In the nose of a racing quadcopter, two flat plates lie 4 mm apart. Fill that gap, so that the screws there can be tightened and a knock on the nose doesn't fold the plates together.

From the craft's centre, with the nose toward −y, four M3 screws pass through at (±15, −27) and (±15, −77). Each is tightened to 0.4 N m, about 670 N. The plates are 35 mm wide and end at y = −79, with an ear of 4 mm radius round each screw.

Behind the part are two arms, 14 mm wide, on lines from the centre at 38° forward of the cross axis. They must not touch it. The part is slid in from the nose before the screws. It may see 60 °C in a parked car. Fifty a year, and light.

This is a flat spacer under a steady clamp, and 50 a year doesn't pay for a mould. I print it in PETG, which stands a hot car better than PLA, and print it solid so that its rails take a knock.

The print alone can't carry the screws. If only the 8 mm ear round a plain 3.4 mm hole took the load, the pressure would be 670 / 41 = 16 MPa. The plates would spread it further. But PETG softens near 80 °C, and at 60 °C it creeps under such a load. Screw and plain spacer together would give only about 0.04 mm when tightened, so creep of 1% of the 4 mm would take most of the clamp, and the screws could shake loose in flight. So the four holes are 5 mm, and each takes a pressed-in aluminium sleeve, 5 mm outside, 3.2 mm inside and 4 mm long, which carries the clamp from plate to plate. That puts 670 / 11.6 = 58 MPa on the sleeve, little for aluminium, and the four weigh 0.5 g.

The print itself is 3.8 mm thick, so that the plates bear on the sleeves first. If it came out only 0.1 mm thicker than they are long, squeezing the ear flush would take about 50 MPa, or 1500 N, and the screw's 670 N would stay on the plastic. The screws still deserve a check after the first hot days.

The outline follows the plates, ears included, so a blow at the nose lands on plates and spacer together. It ends behind the rear screws, about 1 mm clear of the arms. The middle does no work, so a 23 × 42 mm window leaves a frame with 6 mm rails. The part is a plain 3.8 mm extrusion and prints flat without support.

The model, in FreeCAD:

```python
"""Front bumper."""

import math

import FreeCAD as App
import Part
from FreeCAD import Vector

SIDES = (-1, 1)  # right, left
SLEEVE_SEAT = 5  # for a pressed-in aluminium sleeve round each screw, 5 x 3.2 and 4 long
SLEEVE_PROUD = 0.2  # the print is so much thinner than the sleeves are long, so that they take the clamp
ROW, INNER_Y, END_Y = 15, 27, 77  # places of the standoffs, which the screws enter
STANDOFFS = [(side * ROW, y) for y in (-END_Y, -INNER_Y, INNER_Y, END_Y) for side in SIDES]
ARM_T = 4
BODY_W, BODY_END, EAR_R, BLEND_R = 35, 79, 4, 3
BUMPER_RAIL, BUMPER_WINDOW_R = 6, 4


def arc(centre, radius, start, end):
    """The shorter arc round centre from start to end."""
    middle = (start + end) * 0.5 - centre
    middle.normalize()
    return Part.Arc(start, centre + middle * radius, end).toShape()


def bay_outline(y0, y1):
    """The body's width from y0 to y1, with an ear round each standoff on the way and the inside corners rounded."""
    # From an ear's centre to the centres of its two blends
    reach = EAR_R + BLEND_R
    side_x = BODY_W / 2 + BLEND_R - ROW
    side_y = math.sqrt(reach**2 - side_x**2)
    end_y = BODY_END + BLEND_R - END_Y
    end_x = math.sqrt(reach**2 - end_y**2)

    # Counterclockwise from ear to ear
    middle_y = (y0 + y1) / 2
    ears = [p for p in STANDOFFS if y0 < p[1] < y1]
    ears.sort(key=lambda p: math.atan2(p[1] - middle_y, p[0]))
    corners = []
    for x, y in ears:
        sx = 1 if x > 0 else -1
        sy = 1 if y > middle_y else -1
        ear = Vector(x, y, 0)
        to_side = Vector(sx * side_x, -sy * side_y, 0)
        to_end = Vector(-sx * end_x, sy * end_y, 0)
        ear_side = ear + to_side * (EAR_R / reach)
        ear_end = ear + to_end * (EAR_R / reach)
        on_side = ear + to_side - Vector(sx * BLEND_R, 0, 0)
        on_end = ear + to_end - Vector(0, sy * BLEND_R, 0)
        arcs = [
            (ear + to_side, BLEND_R, on_side, ear_side),
            (ear, EAR_R, ear_side, ear_end),
            (ear + to_end, BLEND_R, ear_end, on_end),
        ]
        if sx != sy:
            arcs = [(centre, radius, end, start) for centre, radius, start, end in reversed(arcs)]
        corners.append(arcs)

    edges = []
    for arcs, next_arcs in zip(corners, corners[1:] + corners[:1]):
        edges += [arc(*a) for a in arcs]
        edges.append(Part.LineSegment(arcs[-1][3], next_arcs[0][2]).toShape())
    return Part.Face(Part.Wire(edges))


def spacer(end, height):
    """What a bumper fills between the lower plates, at the nose (-1) or the tail (1). Metal sleeves carry the standoff screws' clamp past it."""
    y0, y1 = sorted((end * (INNER_Y - BODY_END + END_Y), end * BODY_END))
    body = bay_outline(y0, y1).extrude(Vector(0, 0, height))
    window = Part.makeBox(
        BODY_W - 2 * BUMPER_RAIL,
        y1 - y0 - 2 * BUMPER_RAIL,
        height + 2,
        Vector(-BODY_W / 2 + BUMPER_RAIL, y0 + BUMPER_RAIL, -1),
    )
    uprights = [e for e in window.Edges if e.BoundBox.ZLength > height]
    window = window.makeFillet(BUMPER_WINDOW_R, uprights)
    seats = [
        Part.makeCylinder(SLEEVE_SEAT / 2, height + 2, Vector(x, y, -1))
        for x, y in STANDOFFS
        if y0 < y < y1
    ]
    return body.cut([window] + seats)


bumper = spacer(-1, ARM_T - SLEEVE_PROUD)

result = bumper
Part.show(result)
```
